This body carries all other pieces of a hand strapping tool. In mm: x along the strap, y from the open side, z above the flat sole; pairs are x/z.
- Strap: underside z 14, centre y 21.
- Punch: x 18–59, y 16–26, base z 9; 26 kN down; M4 at x 21.7, 49.7; 3 mm dowel x 35.7.
- Gripper: 17.3 round, x 103, base z 7.5; 13.7 kN down, 8 kN along; 2.5 pin at y 19, z 10.5.
- Cover on y 34: M6 7.5/30, 7.5/61, 72.5/84; M8 73.5/28.5; 8 mm dowels 7.5/45.5, 73.5/62.
- Shafts: 16 at 41.4/91.9, 13 kN; 11 at 88/60, 16 kN.
- Lifters: 6.35 thick, x 28.5, 56.5, y 24.8–40.1, sliding z 2–33.
- Carrier slot: 12.2 wide, 64.5/17.5, y 59.6–65.6; 3.3 kN.
- Guide finger: x 73–88, y 3–13, above z 11.
- Rocker's stop screw: x 97, y 38.5, z 54.
- Cutter: edge x 63.4, y 3–31; cuts the upper strap over the bed.
- Die holder: x 15–66, slides up and down on the wall's face, y 34.
- Swinging about 88/60: feed shaft, 20 round, 103/30.5, y 29–67; rocker's rear cheek, y 43.2–59.4, radius 12.5 round 88/60 and 23 round 103/30.5.
- End guides, x 0 and 118: M4, y 24, 32, z 4.8.
- 2,000 yearly.

Punch and gripper push down while the shafts pull up, so foot and wall must be one piece. I forge it in 42CrMo4, mill it, harden it to 45 HRC, grind the seats and chrome it against damp. Straight after plating I bake it at about 200 °C, as hydrogen from the bath can crack steel this hard.

The wall is 9 mm thick, with a rib behind it to y 50. A 4 mm radius eases the throat where the foot bends. The foot's open edge is at most 5 mm high and ramps up at 40 degrees, so strap slides in over it. Around the gripper the foot stays solid, and a 17.5 mm gusset radius braces it.

The punch stands against a shoulder at y 26.02, which takes side thrust off its small dowel. Wells through the foot let the lifters sink. If they were only as wide as the wall's 6.7 mm grooves, their 2.5 mm corner radii would catch the lifters' square corners by 0.07 mm even when the lifters stand centred. So the wells are 7.3 mm wide, which clears the corners by 0.2 mm, and by 0.04 mm when a lifter leans on one side of its groove. I go no wider: the toes sink below the punch's base, and in a 7.7 mm well one could turn aside and catch under the punch instead of rising into its 7 mm notch.

The carrier's peg is 12 mm thick and reaches y 65.2. With the load 12.4 mm from its root, it sees 3,300 x 12.4 / 170 = 241 MPa, and a 1.5 mm fillet eases the root. A 4 mm hole under the gripper lets a punch knock it out.

The part in CadQuery (millimetres):

```python
"""Frame."""

from math import cos, radians, sin, tan
import cadquery as cq

END_PLAY = 0.2
PIN_FIT = 0.02
SNUG = 0.02
MID = 21
BED = 14
FOOT_L, FOOT_W, FOOT_R, LIP_H = 118, 52, 5, 4
RAMP, RAMP_Z, POCKET_RAMP_Z = 40, 5, 3.5
PUNCH_POCKET, PAWL_POCKET, POCKET_R = (14, 62, 9), (68, 89, 7.5), 3  # from x, to x, floor
PAWL_POCKET_Y, GUSSET_X, GUSSET_R, THROAT_R = 14, 91, 17.5, 4  # the foot stays solid and braced where it carries the gripper
LEDGE_Z, RIB_X, RIB_Y, RIB_TOP, RIB_R, RIB_CORNERS = 11, (14, 79), 50, 47, 8, (8, 18)  # the ledge behind the punch locates it
ANCHOR = (64.5, 17.5)
ANCHOR_D = 12
ANCHOR_ROOT = 1.5
ANCHOR_IN = 6
NOTCH_W, NOTCH_DEPTH = 7, 9
BODY_L = 82
BODY_TOP = 108
BODY_R = 24
WALL_Y = 34
BACK_Y = 43
LUG_X = 97
LUG_H = 22
LUG_R = 3
COVER_SCREWS = [((7.5, 30), 6), ((7.5, 61), 6), ((72.5, 84), 6), ((73.5, 28.5), 8)]
COVER_DOWELS = [(7.5, 45.5), (73.5, 62)]
COVER_DOWEL_D = 8
CAM = (41, 92)
SHAFT_D = 16
ECCENTRIC = 0.4
WIDE = 5
PUNCH_SCREWS, PUNCH_DOWEL, PUNCH_SEAT = (21.7, 49.7), 35.7, 4.5
DOWEL_D = 3
LIFTERS = (28.5, 56.5)
TOE_NOSE = (24.8, 13.7)
GROOVE_W = 6.7
WELL_W = 7.3  # clears the lifters' square corners, yet keeps their toes in line with the punch's notches
GROOVE_DEPTH = 6.3
GROOVE_Z = (12.5, 33.5)
PLATE_SET = -10
PIVOT = (88, 60)
PIVOT_D = 11
AXLE = (103, 30.5)
REAR_Y = (43.2, 59.4)
GRIPPER_D, GRIPPER_Z, KNOCK_OUT, WIRE, WIRE_D, WIRE_L = 17.5, (7.5, 14.3), 4, (19, 10.5), 2.5, 12
GUIDE_SCREWS = (24, 32)
GUIDE_SCREW_Z = 4.8
GUIDE_TAP = 6.2
CLEAR = {4: 4.5, 5: 5.5, 6: 6.6, 8: 9}  # ISO 273 clearance holes
PITCH = {4: 0.7, 5: 0.8, 6: 1, 8: 1.25, 10: 1.5}  # ISO metric coarse
CORE = {4: 3.3, 5: 4.2, 6: 5, 8: 6.8, 10: 8.5}
COUNTERBORE = {4: 7.5, 5: 9}

JOURNAL = (CAM[0] + ECCENTRIC * cos(radians(PLATE_SET)), CAM[1] + ECCENTRIC * sin(radians(PLATE_SET)))
LEDGE_Y = MID + WIDE + SNUG
CARRIER_Y = REAR_Y[1] + END_PLAY
ANCHOR_Y = CARRIER_Y + ANCHOR_IN - 2 * END_PLAY
LUG_LOW, LUG_TOP = PIVOT[1] - LUG_H / 2, PIVOT[1] + LUG_H / 2


def extrude_y(corners, y0, y1):
    """Extrudes a side view through corners (x, z) or (x, z, fillet radius)."""
    body = cq.Workplane("XZ", origin=(0, y1, 0)).polyline([c[:2] for c in corners]).close().extrude(y1 - y0)
    for x, z, radius in (c for c in corners if len(c) == 3):
        body = body.edges(cq.selectors.NearestToPointSelector((x, (y0 + y1) / 2, z))).fillet(radius)
    return body


def block(x0, x1, y0, y1, z0, z1):
    """A block between its limits."""
    return cq.Workplane("XY", origin=(x0, y0, z0)).box(x1 - x0, y1 - y0, z1 - z0, centered=False)


def ramp(z, x0, x1):
    """What a lead-in ramp that starts at height z takes off the foot's open side."""
    return (
        cq.Workplane("YZ", origin=(x0, 0, 0))
        .polyline([(0, z), ((BED - z) / tan(radians(RAMP)), BED), (0, BED)])
        .close()
        .extrude(x1 - x0)
    )


def pocket(x0, x1, floor, depth):
    return block(x0, x1, 0, depth, floor, 3 * BED).edges("|Y").fillet(POCKET_R)


# the room over the ledge
ledge = block(PUNCH_POCKET[0], PUNCH_POCKET[1], 0, WALL_Y - END_PLAY, LEDGE_Z, 3 * BED).edges().fillet(THROAT_R)
throat = (
    block(-FOOT_R, FOOT_L + FOOT_R, -WALL_Y, WALL_Y, BED, 2 * BODY_TOP)
    .edges("|X")
    .fillet(THROAT_R)
)
rib = extrude_y(
    [
        (RIB_X[0] - 1.5 * RIB_R, 0),
        (RIB_X[1] + 1.5 * RIB_R, 0),
        (RIB_X[1] + 1.5 * RIB_R, LIP_H),
        (RIB_X[1], LIP_H, RIB_R),
        (RIB_X[1], RIB_TOP, RIB_CORNERS[1]),
        (RIB_X[0], RIB_TOP, RIB_CORNERS[0]),
        (RIB_X[0], LIP_H, RIB_R),
        (RIB_X[0] - 1.5 * RIB_R, LIP_H),
    ],
    BACK_Y,
    RIB_Y,
)

frame = (
    extrude_y(
        [
            (0, 0),
            (FOOT_L, 0),
            (FOOT_L, BED),
            (GUSSET_X, BED, GUSSET_R),
            (GUSSET_X, LUG_LOW, 5),
            (LUG_X, LUG_LOW),
            (LUG_X, LUG_TOP, LUG_R),
            (BODY_L, LUG_TOP, 5),
            (BODY_L, BODY_TOP, BODY_R),
            (0, BODY_TOP, BODY_R),
        ],
        0,
        BACK_Y,
    )
    .cut(ledge)
    .cut(throat)
    .union(rib)
    .union(block(0, FOOT_L, BACK_Y, FOOT_W, 0, LIP_H))
    .intersect(block(0, FOOT_L, 0, FOOT_W, 0, BODY_TOP).edges("|Z").fillet(FOOT_R))
)

anchor = (
    cq.Workplane("XZ", origin=(0, ANCHOR_Y, 0))
    .pushPoints([ANCHOR])
    .circle(ANCHOR_D / 2)
    .extrude(ANCHOR_Y - RIB_Y)
)
frame = (
    frame.union(anchor)
    .edges(
        cq.selectors.BoxSelector(
            (ANCHOR[0] - ANCHOR_D / 2 - 0.5, RIB_Y - 0.5, ANCHOR[1] - ANCHOR_D / 2 - 0.5),
            (ANCHOR[0] + ANCHOR_D / 2 + 0.5, RIB_Y + 0.5, ANCHOR[1] + ANCHOR_D / 2 + 0.5),
            boundingbox=True,
        )
    )
    .fillet(ANCHOR_ROOT)
)

frame = (
    frame.cut(ramp(RAMP_Z, 0, FOOT_L))
    .cut(pocket(*PUNCH_POCKET, LEDGE_Y))
    .cut(pocket(*PAWL_POCKET, PAWL_POCKET_Y))  # the bed between the pockets is the cutter's anvil
)
for x0, x1, floor in (PUNCH_POCKET, PAWL_POCKET):
    frame = frame.cut(ramp(POCKET_RAMP_Z, x0, x1))
notch = (
    block(PUNCH_POCKET[0], PUNCH_POCKET[0] + NOTCH_W, 0, NOTCH_DEPTH, POCKET_RAMP_Z, BED + POCKET_R)
    .edges("|Y")
    .fillet(POCKET_R)
)
frame = frame.cut(notch)

for x in LIFTERS:
    groove = (
        cq.Workplane("XZ", origin=(0, WALL_Y + GROOVE_DEPTH, 0))
        .pushPoints([(x, (GROOVE_Z[0] + GROOVE_Z[1]) / 2)])
        .slot2D(GROOVE_Z[1] - GROOVE_Z[0] + GROOVE_W, GROOVE_W, 90)
        .extrude(GROOVE_DEPTH + THROAT_R)
    )
    lifter_well = (
        block(x - WELL_W / 2, x + WELL_W / 2, TOE_NOSE[0] - 1.4, WALL_Y + GROOVE_DEPTH + 1.3, 0, GROOVE_Z[0])
        .edges("|Z")
        .fillet(2.5)
    )
    frame = frame.cut(groove).cut(lifter_well)

back = cq.Workplane("XZ", origin=(0, RIB_Y, 0))
for place, d in [
    (JOURNAL, SHAFT_D),
    (PIVOT, PIVOT_D),
    *[(p, CLEAR[d]) for p, d in COVER_SCREWS],
    *[(p, COVER_DOWEL_D + SNUG) for p in COVER_DOWELS],
]:
    frame = frame.copyWorkplane(back).pushPoints([place]).circle(d / 2).cutBlind(RIB_Y - WALL_Y)

bottom = cq.Workplane("XY")
punch_screws = [(x, MID) for x in PUNCH_SCREWS]
frame = (
    frame.copyWorkplane(bottom)
    .pushPoints(punch_screws)
    .circle(CLEAR[4] / 2)
    .cutBlind(BED)
    .copyWorkplane(bottom)
    .pushPoints(punch_screws)
    .circle(COUNTERBORE[4] / 2)
    .cutBlind(PUNCH_SEAT)
    .copyWorkplane(bottom)
    .pushPoints([(PUNCH_DOWEL, MID)])
    .circle((DOWEL_D - PIN_FIT) / 2)
    .cutBlind(BED)
)

frame = (
    frame.copyWorkplane(cq.Workplane("XY", origin=(0, 0, BED)))
    .pushPoints([(AXLE[0], MID)])
    .cboreHole(KNOCK_OUT, GRIPPER_D, BED - GRIPPER_Z[0], BED)
    .copyWorkplane(cq.Workplane("YZ", origin=(FOOT_L, 0, 0)))
    .pushPoints([WIRE])
    .hole(WIRE_D, WIRE_L)  # to free the gripper, its pin is driven on into it
)

# blind threads, drilled three pitches deeper
guide_screws = [(y, GUIDE_SCREW_Z) for y in GUIDE_SCREWS]
for x, way in ((0, 1), (FOOT_L, -1)):
    end = cq.Workplane("YZ", origin=(x, 0, 0))
    for d, depth in ((4, GUIDE_TAP), (CORE[4], GUIDE_TAP + 3 * PITCH[4])):
        frame = frame.copyWorkplane(end).pushPoints(guide_screws).circle(d / 2).cutBlind(way * depth)

result = frame
```
